A child opens this door by hand to change the 12 g battery of a toy quadcopter, so it needs a catch that frees at about 5 N. Datum: hinge axis; "ahead" is toward the catch, mm.

- Opening: 21.2 wide, from 2.8 behind to 68.8 ahead. The frame's outer face is 1.8 below the axis, and the door's plate flush with it at both ends; the ground is 10.6 lower. Two frame lugs just beyond the far end stand 1.6 proud of that face, and keep edges off the catch.
- Hinge pin: 1.5 across, through both side walls; swing 110°.
- Catch ledge: at the far end, top 0.4 below the axis, with a window 11 wide and 1.7 deep above it. Free room for the catch: 61 to 68.8 ahead, up to 11.6 above the axis.
- Frame stops bear on the inner face, 0.8 below the axis. They stand 15.7 to 17.2 and 60.2 to 61.7 ahead, from 6 off the centre line out to the side walls.
- Battery: 17.7 to 59.7 ahead, underside 0.6 below the axis.
- Connector: 13.5 x 6, centred 7.2 ahead, 55° off the long axis, underside 1.2 above the axis.

Falls are frequent. 50,000 a year.

The catch decides this part. Its hook must sit barely above the door's plate, and a straight leg that short would hardly bend. So the latch is a U: one leg climbs from the plate, turns over, and the other comes down to the hook. Both legs, 1.7 mm thick and narrowing from 9.8 mm wide at the plate to 8.5 mm at the turn, bend together. The estimate is 5 N at 1.1% strain, which ABS should bear; repeated opening needs a test. The hook overlaps the ledge by 0.8 mm, and a tab below it takes the fingertip.

Door and latch are one moulding. The plate is 1.0 mm thick, set by the frame's stops, and a crown outside adds up to 0.8 mm under the battery, where the span is free.

Two knuckles, 3 mm wide with 1.7 mm bores, turn on the pin. Webs lead the bending into them. Low ribs carry the battery, and two taller ones the connector. Two slides form the knuckles' bores.

The model, in CadQuery:

```python
"""Battery door. A ribbed door with two knuckles and a U-shaped latch.

The hinge axis runs along y at x = 37.2, z = -12.6. The catch lies toward -x, and z points up into the aircraft.
"""

import math
import cadquery as cq

WALL = 1.0
DRAFT, SHUT_OFF = 1.0, 3  # the second where the mould's halves slide on each other
CELL_X, BAY_ENDS, BAY_WIDTH, BELLY = -1.5, (-31.6, 40), 21.2, -14.4
CELL_ROOM = 43
CELL_STOP = 1.5
CELL_RIBS = 0.2
BAY_ROOF = [CELL_X + side * (CELL_ROOM / 2 + CELL_STOP + 0.1) for side in (-1, 1)]  # from the front to the rear cell stop
DOOR_PLAY, DOOR_CROWN, KNUCKLE_R, KNUCKLE_WIDTH = 0.2, 0.8, 1.8, 3
HINGE = (BAY_ENDS[1] - 2.8, BELLY + KNUCKLE_R)
HINGE_PIN = (1.5, 24)
LATCH_WIDTH = 10
LATCH_LEG = 1.7
LATCH_GAP = 2.2
LATCH_TOP = -1.8
LATCH_BARB = 0.8
LATCH_TAB = 1.2
CATCH, CATCH_PLAY = BELLY + 1.4, 0.25
INLINE_SOCKET = (8.5, 6, 3.8)
STOW_X, STOW_ANGLE, STOW_SEAT = 30, 125, 2


def block(xs, ys, start, end, draft=DRAFT):
    """A rib, box or pocket along z: xs and ys are its edges at start, and it narrows by its draft toward end."""
    width, depth = abs(xs[1] - xs[0]), abs(ys[1] - ys[0])
    base = cq.Workplane("XY", origin=(sum(xs) / 2, sum(ys) / 2, start)).rect(width, depth)
    if not draft:
        return base.extrude(end - start)
    less = abs(end - start) * math.tan(math.radians(draft))
    return base.workplane(offset=end - start).rect(width - 2 * less, depth - 2 * less).loft(ruled=True)


def outline(corners):
    """A flat face from corners (x, y) or (x, y, radius)."""
    points = [c[:2] for c in corners]
    plan = cq.Sketch().polygon(points + points[:1])
    for x, y, radius in (c for c in corners if len(c) > 2):
        plan = plan.reset().vertices(cq.selectors.NearestToPointSelector((x, y, 0))).fillet(radius)
    return plan.reset()


def across(corners, width):
    """A side view (x, z) drawn out along y, to both sides."""
    return cq.Workplane("XZ", origin=(0, width / 2, 0)).placeSketch(outline(corners)).extrude(width)


LATCH_X = BAY_ENDS[0] + 0.9  # the outer face of the latch's free leg
LATCH_PIVOT = (LATCH_X + LATCH_LEG / 2, LATCH_TOP - LATCH_LEG - LATCH_GAP / 2)


def latch_wide(corners):
    """A side view drawn out to the latch's width, which narrows upward by its draft."""
    return across(corners, LATCH_WIDTH + 1).intersect(
        block((BAY_ENDS[0] - 5, 0), (-LATCH_WIDTH / 2, LATCH_WIDTH / 2), BELLY - 2, 0, SHUT_OFF))


half, inner = BAY_WIDTH / 2 - DOOR_PLAY, LATCH_X + LATCH_LEG + LATCH_GAP
bend, barb, lean = LATCH_PIVOT[1], CATCH + CATCH_PLAY, 0.12

door = block((BAY_ENDS[0] + 2 * DOOR_PLAY, HINGE[0]), (-half, half), BELLY, BELLY + WALL, 0).edges("|Z").fillet(1)
door = door.cut(block((BAY_ENDS[0], inner + lean), (-LATCH_WIDTH / 2 - 1, LATCH_WIDTH / 2 + 1), BELLY, BELLY + WALL, 0))
door = door.union(latch_wide([
    (inner + lean, BELLY), (inner + LATCH_LEG + lean, BELLY), (inner + LATCH_LEG, LATCH_TOP, LATCH_LEG + LATCH_GAP / 2 - 0.05),
    (LATCH_X, LATCH_TOP, LATCH_LEG + LATCH_GAP / 2 - 0.05), (LATCH_X - lean, barb + 3.4), (BAY_ENDS[0] - LATCH_BARB, barb + 0.6),
    (BAY_ENDS[0] - LATCH_BARB, barb), (LATCH_X - 0.3, barb), (LATCH_X - 0.2, BELLY - LATCH_TAB), (LATCH_X + LATCH_LEG - 0.2, BELLY - LATCH_TAB),
    (LATCH_X + LATCH_LEG, bend + LATCH_GAP / 2, LATCH_GAP / 2 - 0.05), (inner, bend + LATCH_GAP / 2, LATCH_GAP / 2 - 0.05)]))

for y in (-4, 4):  # ribs under the cell
    door = door.union(block((CELL_X - 18, CELL_X + 18), (y - 0.5, y + 0.5), BELLY + WALL, BELLY + WALL + CELL_RIBS, 0))

for x in (-3.5, 3.5):  # ribs under the stowed plug and socket
    rib = block((x - 0.55, x + 0.55), (-INLINE_SOCKET[1] / 2, INLINE_SOCKET[1] / 2), BELLY + WALL, BELLY + WALL + STOW_SEAT)
    door = door.union(rib.rotate((0, 0, 0), (0, 0, 1), STOW_ANGLE).translate((STOW_X, 0, 0)))

knuckle = cq.Workplane("XZ", origin=(HINGE[0], KNUCKLE_WIDTH / 2, HINGE[1])).circle(KNUCKLE_R).extrude(KNUCKLE_WIDTH)
for side in (1, -1):
    door = door.union(knuckle.translate((0, side * (half - KNUCKLE_WIDTH / 2), 0)))

door = door.union(across([(BAY_ROOF[0] + 1, BELLY), (CELL_X, BELLY - DOOR_CROWN), (HINGE[0] - 8, BELLY - DOOR_CROWN), (HINGE[0] - 4, BELLY)], 2 * half))

top = HINGE[1] + KNUCKLE_R
web = across([(BAY_ROOF[1] + 0.5, BELLY), (HINGE[0], BELLY), (HINGE[0], top), (HINGE[0] - 7, top), (BAY_ROOF[1] + 0.5, BELLY + WALL)], KNUCKLE_WIDTH)
for side in (1, -1):  # webs lead the bending into the knuckles
    door = door.union(web.translate((0, side * (half - KNUCKLE_WIDTH / 2), 0)))

door = door.cut(cq.Workplane("XZ", origin=(HINGE[0], BAY_WIDTH / 2, HINGE[1])).circle(HINGE_PIN[0] / 2 + 0.1).extrude(BAY_WIDTH))

result = door
```
